Each wheel of a small robot turns on an 8 mm steel axle with two ball bearings, 8 × 16 × 5 mm. This part keeps their inner rings apart. Needed: 400 a year.

- Datum: the facing side of the first bearing. The second bearing's facing side lies 8.0 mm from it.
- The inner rings measure 10.6 mm over their faces. Nothing may touch the outer rings, which stand still.
- Two snap rings between the outer rings leave 13.1 mm free inside them. They give the axle 0.2 mm of end play, which this part's length must not use up.
- The second bearing is pressed home against this part: assume 500 N.
- It turns with the axle at 100 rpm, behind a shaft seal.

The length matters most here: any error goes straight into the 0.2 mm of end play. The drawing therefore places the end face within 0.03 mm over the 8.0 mm length.

The outside is 10.4 mm, just inside the 10.6 mm inner rings, so it pushes on those rings alone and clears the snap rings by 1.35 mm. The bore is 8.1 mm and slips over the axle. That leaves a wall of 1.15 mm. The drawing still leaves both diameters to ISO 2768-m, whose ±0.2 mm would pass a bore of 7.9 mm, which doesn't go over the axle. Before the part is made, bore and outside must each be given ±0.05 mm: then the bore is at least 8.05 mm, and even off centre the part stays within the 10.6 mm of the inner rings. Under 500 N of pressing force its chamfered end carries 500 / 24 mm² = 21 MPa, far below the yield of 6061-T6, so steel isn't needed.

It is turned from aluminium tube, bored, parted and then faced to length. Starting from tube leaves little to cut. One outer edge has a 0.3 mm chamfer. The part stays bare, because a coating would only add to the tolerance on its length.

CAD program (FreeCAD, mm):

```python
"""Axle spacer."""

import FreeCAD as App
import Part
from FreeCAD import Vector

AXLE_BEARING = (8, 16, 5, 10.6)  # 688: bore, outside, width, over the inner ring
AXLE_BEARING_S = (26.5, 39.5)
AXLE_SPACER = (AXLE_BEARING[0] + 0.1, 10.4, AXLE_BEARING_S[1] - AXLE_BEARING_S[0] - AXLE_BEARING[2])  # between the inner rings: inside, outside, length


def spacer_tube(inside, outside, length):
    spacer = Part.makeCylinder(outside / 2, length)
    top = [e for e in spacer.Edges if e.CenterOfMass.z > length - 0.01]
    spacer = spacer.makeChamfer(0.3, top)
    hole = Part.makeCylinder(inside / 2, length + 2, Vector(0, 0, -1))
    return spacer.cut(hole)


result = spacer_tube(*AXLE_SPACER)
Part.show(result)
```
